- Right half of the housing over a machine's long guideway. It comes off sideways for service.
- Datum: the stone table's top left front corner. x runs right, y back, z up.
- It meets the left half at x = 1175, top face at z = 265.
- A leg 170 wide, centred on x = 1175, passes through the joint and sweeps y = 95 to 1456.
- End plates carry it by M4 threads at y = -174 and 1520: on the side at z = -160 and -85, on top at x = 1285.
- Inside, a motor reaches x = 1424 at z = -100. A pan below ends at x = 1410, z = -202.
- An air nipple 14 mm across rises at x = 1245, y = 1516. It is screwed in from above and can be taken out.
- The housing runs from y = -200 to 1549 and may reach x = 1445.
- 250 a year; operators touch it daily.

The cover spans 1.6 m between two end plates, and nothing holds it in between. Folded 1.5 mm DC01 gets its stiffness from its shape, and 250 a year doesn't pay for a press tool.

The side stands at x = 1430, which leaves 4.5 mm inside to the motor. From z = 100 a shoulder leans in to the top at x = 1318. It is rolled to a slight curve, which is stiffer than a flat strip of that length. Three bends do the rest, one of them a short lip that turns in toward the pan.

The top edge has half of the leg's slot. The slot is 180 wide with round ends from y = -95 to 1460, so the leg has 5 mm at each side and 4 mm at the rear with its buffer fully in. The halves meet with a 0.5 mm seam.

An 18 mm hole clears the nipple. The hole is closed all round, so before the cover can come off sideways, the air hose is unplugged and the nipple unscrewed. Six M4 screws hold the cover, and its cut edges are rounded to 0.3 mm for the hand and the coating.

The model, in CadQuery:

```python
"""Outer cover."""

import math
import cadquery as cq

TABLE_L = 1346
TABLE_T = 200
RAIL_L = 1626
RAIL_Y = ((TABLE_L - RAIL_L) / 2, (TABLE_L + RAIL_L) / 2)
HOUSING_X, HOUSING_Y, HOUSING_Z = (1015, 1430), (-200, TABLE_L + 203), (-TABLE_T, 265)
SHOULDER_X, SHOULDER_Z, SHOULDER_R = 1318, 100, 500
COVER_T, EDGE_R, SHOULDER_ARC = 1.5, 8, 18
BULKHEAD_T = 4
SLOT_W, SLOT_Y = 180, (-95, 1460)
PAN_X = (1190, 1410)
LEG_X = 1175
SEAM = 0.5
EDGE_BREAK = 0.3  # large pieces of sheet and tube are brushed to this radius, for the hand and so that the powder covers their edges
CLEARANCE = {3: 3.4, 4: 4.5, 5: 5.5, 6: 6.6, 8: 9, 10: 11, 12: 13.5}
UP = cq.Vector(0, 0, 1)


def slope(degrees):
    return math.tan(math.radians(degrees))


def middle(pair):
    return sum(pair) / 2


def span(pair):
    return pair[1] - pair[0]


def beside(line, t):
    """The line that runs t to the left of another."""
    lefts = [UP.cross(b - a).normalized() for a, b in zip(line, line[1:])]
    return [p + (a + b) * (t / (1 + a.dot(b))) for p, a, b in zip(line, lefts[:1] + lefts, lefts + lefts[-1:])]


def strip(points, t, radii):
    """The section of sheet bent to the left, t thick to the left of a line; radii are the inside ones, one for each bend."""
    line = [cq.Vector(*p) for p in points]
    other = beside(line, t)
    section = cq.Sketch().polygon([*line, *reversed(other), line[0]])
    for outer, inner, r in zip(line[1:-1], other[1:-1], radii):
        for corner, radius in ((outer, r + t), (inner, r)):
            section = section.reset().vertices(cq.selectors.NearestToPointSelector(corner.toTuple())).fillet(radius)
    return section.reset()


BULKHEAD_Y = (RAIL_Y[0] - BULKHEAD_T, RAIL_Y[1] + BULKHEAD_T)  # their outer faces
FLANGE_Y = (BULKHEAD_Y[0] - 30, BULKHEAD_Y[1] + 30)
SHOULDER = (cq.Vector(HOUSING_X[1], SHOULDER_Z), cq.Vector(SHOULDER_X, HOUSING_Z[1]))
SHOULDER_TIP = (SHOULDER[0] + SHOULDER[1]) * 0.5 + (SHOULDER[1] - SHOULDER[0]).cross(UP) * (slope(SHOULDER_ARC / 2) / 2)
AIR_INLET = (1245, BULKHEAD_Y[1] + 26)  # 1/4 NPT plug-in nipple


def is_cut_edge(edge):
    """Whether an edge runs along a face of the sheet, and is neither a bend line nor a corner through the thickness."""
    at, length = edge.Center(), edge.Length()
    if abs(length - COVER_T) < 0.1:
        return False
    return abs(length - span(HOUSING_Y)) > 0.1 or (at.z < 0 and at.x < PAN_X[1] + 2)


r = EDGE_R - COVER_T
section = strip(
    [
        (PAN_X[1] + 1, HOUSING_Z[0]),
        (HOUSING_X[1], HOUSING_Z[0]),
        SHOULDER[0].toTuple(),
        SHOULDER_TIP.toTuple(),
        SHOULDER[1].toTuple(),
        (LEG_X + SEAM / 2, HOUSING_Z[1]),
    ],
    COVER_T,
    (r, r, SHOULDER_R, r),
)
cover = cq.Workplane("XZ", origin=(0, HOUSING_Y[0], 0)).placeSketch(section).extrude(-span(HOUSING_Y))

leg_slot = (
    cq.Workplane("XY", origin=(LEG_X, middle(SLOT_Y), HOUSING_Z[1]))
    .slot2D(span(SLOT_Y), SLOT_W, 90)
    .extrude(-2 * COVER_T)
)
cover = cover.cut(leg_slot)
cover = cover.edges().filter(is_cut_edge).fillet(EDGE_BREAK)

top = cq.Workplane("XY", origin=(0, 0, HOUSING_Z[1]))
side = cq.Workplane("YZ", origin=(HOUSING_X[1], 0, 0))
air_hole = top.pushPoints([AIR_INLET]).circle(18 / 2).extrude(-2 * COVER_T)
top_holes = top.pushPoints([(1285, y) for y in FLANGE_Y]).circle(CLEARANCE[4] / 2).extrude(-2 * COVER_T)
side_holes = (
    side.pushPoints([(y, z) for y in FLANGE_Y for z in (-160, -85)])
    .circle(CLEARANCE[4] / 2)
    .extrude(-2 * COVER_T)
)

result = cover.cut(air_hole).cut(top_holes).cut(side_holes)
```
